The body of a 100 mm chuck holds three jaws at 120° and the parts that drive them; heights are in mm from its back face. It sits on a 72 × 3 spigot under three M6 screws on an 84 circle, and must also suit standard plates with M8 screws from behind. A scroll, bore 36 and 70 across, turns between 28.3 and 40.8. Midway between the jaws, three pinions lie radially at 23.5: collars 24 across from radius 37.5 to 48.5, held by M6 dog screws at radius 42, and 8 mm pilots from 12.5 to 24.5. The jaws are 15 wide, with side grooves 5 high from 45.5 that leave a 9.7 web, teeth down to 38, and their lowest steps for the work at 57.5. A cover 70.6 across, bore 22, closes it from 7 to 11 with M3 screws at radius 14.5. A badge 19.6 across and 0.5 thick is glued into the front face at radius 32.5, in line with one pinion. Each jaw grips with 3.3 kN. Yearly: 1,000.

Gripping jaws pry at their guides, so the body is ductile iron, turned from bar and then milled.

From behind, a 71 mm cavity leaves a central hub of 35.98 mm, on which the scroll turns, and an outer wall 14.5 mm thick, enough for the pinions' collars. The pilots run in 8 mm holes through the hub. The hub's end takes the cover's screws.

Each guide is a 15 mm slot with a rail on either side, 4.92 mm high, that fits the jaw's grooves. The gap between the rails is 10 mm. The slots are open at the rim, so a T-cutter can reach under the rails and the jaws can be wound out.

The three mounting holes are 6.8 mm, which passes M6 from the front and is also the tapping size for M8. Threaded M8 for 12 mm at the back, the same holes serve both kinds of plate. Their front seats are 3 mm deep, so the screw heads stand 3 mm proud, 0.5 mm below the jaws' lowest steps. With seats only 1 mm deep, the heads would stand 1.5 mm above the steps, and a ring gripped from inside could land on the heads instead. The M6 × 60 screws reach 9 mm into the 10 mm backplate.

CAD program (CadQuery, mm):

```python
"""Chuck body."""

from math import cos, radians, sin
import cadquery as cq

PLAY = 0.04
SNUG = 0.02
EDGE = 0.5  # broken edges
PITCH = {3: 0.5, 4: 0.7, 5: 0.8, 6: 1, 8: 1.25}
REGISTER_D = 72
REGISTER_H = 3.5
MOUNT_R = 42
MOUNT_ANGLE = -30
CHUCK_D, CHUCK_H, CHUCK_BORE, CHUCK_EDGE = 100, 54, 22, 1
MOUNT_HOLE, MOUNT_SEAT_D, MOUNT_SEAT_DEPTH = 6.8, 13, 3  # M6 screws from the front, tapped into the backplate; their heads stay below the jaws' steps
MOUNT_M, MOUNT_DEPTH = 8, 12  # they pass through the standard's rear threads
BADGE_D = 20
BADGE_R = 32.5
BADGE_DEPTH = 1
GUIDE_W, THROAT_W, UNDER_W, MOUTH_W, MOUTH_R, GUIDE_FLOOR = 15, 10, 16, 20, 34, 37.5
JAW_Z, TONGUE = 41, (4.5, 9.5)  # root of the jaws' teeth; the guide tongue above it
CAVITY_D, CAVITY_TOP, CHUCK_HUB_D, HUB_END = 71, 40.8, 36, 11
COVER_SCREW_R = 14.5
PINION_Z = 23.5
PINION_ANGLE = 60
PINION_D = 24
PILOT_D = 8
KEEPER_M = 6


def polar(r, angle):
    return r * cos(radians(angle)), r * sin(radians(angle))


def radial(r, angle, z):
    """A workplane at radius r whose z axis points outward."""
    return cq.Workplane(cq.Plane((*polar(r, angle), z), (0, 0, -1), (*polar(1, angle), 0)))


def turned(profile):
    """A body of revolution from its (radius, z) outline."""
    return cq.Workplane("XZ").polyline(profile).close().revolve(360, (0, 0, 0), (0, 1, 0))


def rod(d, z0, z1, edge0=EDGE, edge1=EDGE):
    """The outline of one chamfered diameter, from z0 to z1."""
    points = [(d / 2 - edge0, z0), (d / 2, z0 + edge0), (d / 2, z1 - edge1), (d / 2 - edge1, z1)]
    return list(dict.fromkeys(points))


PINION_ANGLES = [PINION_ANGLE + 120 * k for k in range(3)]

hub = (CHUCK_HUB_D - SNUG) / 2
body = turned([*rod(CHUCK_D, 0, CHUCK_H, CHUCK_EDGE, CHUCK_EDGE), (CHUCK_BORE / 2, CHUCK_H), (CHUCK_BORE / 2, HUB_END), (hub, HUB_END), (hub, CAVITY_TOP),
               (CAVITY_D / 2, CAVITY_TOP), (CAVITY_D / 2, REGISTER_H), (REGISTER_D / 2, REGISTER_H), (REGISTER_D / 2, 0)])

under, over = JAW_Z + TONGUE[0] + PLAY, JAW_Z + TONGUE[1] - PLAY
for width, inner, floor, roof in ((GUIDE_W, 0, over, CHUCK_H), (THROAT_W, 0, under, over), (UNDER_W, 0, GUIDE_FLOOR, under), (MOUTH_W, MOUTH_R, GUIDE_FLOOR, under)):
    slot = (
        cq.Workplane("XY", origin=(inner + CHUCK_D / 4, 0, floor))
        .slot2D(CHUCK_D / 2 + width, width)
        .extrude(roof - floor)
    )
    for angle in (0, 120, 240):
        body = body.cut(slot.rotate((0, 0, 0), (0, 0, 1), angle))

for a in PINION_ANGLES:
    place = radial(CHUCK_D / 2, a, PINION_Z)
    body = body.copyWorkplane(place).hole(PINION_D, (CHUCK_D - CAVITY_D) / 2 + 4)
    body = body.copyWorkplane(place).hole(PILOT_D, CHUCK_D / 2)

body = (
    body.copyWorkplane(cq.Workplane("XY", origin=(0, 0, CHUCK_H)))
    .polarArray(MOUNT_R, MOUNT_ANGLE, 360, 3)
    .cboreHole(MOUNT_HOLE, MOUNT_SEAT_D, MOUNT_SEAT_DEPTH)
    .copyWorkplane(cq.Workplane("XY", origin=(0, 0, MOUNT_DEPTH)))
    .polarArray(MOUNT_R, MOUNT_ANGLE, 360, 3)
    .hole(MOUNT_M, MOUNT_DEPTH)
    .copyWorkplane(cq.Workplane("XY", origin=(0, 0, PINION_Z)))
    .polarArray(MOUNT_R, PINION_ANGLE, 360, 3)
    .hole(KEEPER_M, PINION_Z)
)

hub_face = cq.Workplane(cq.Plane((0, 0, HUB_END), (1, 0, 0), (0, 0, -1)))
for d, depth in ((3, 8), (3 - PITCH[3], 8 + 3 * PITCH[3])):
    body = body.copyWorkplane(hub_face).polarArray(COVER_SCREW_R, 0, 360, 3).hole(d, depth)

body = (
    body.copyWorkplane(cq.Workplane("XY", origin=(*polar(BADGE_R, PINION_ANGLE), CHUCK_H)))
    .hole(BADGE_D, BADGE_DEPTH)
)

result = body
```
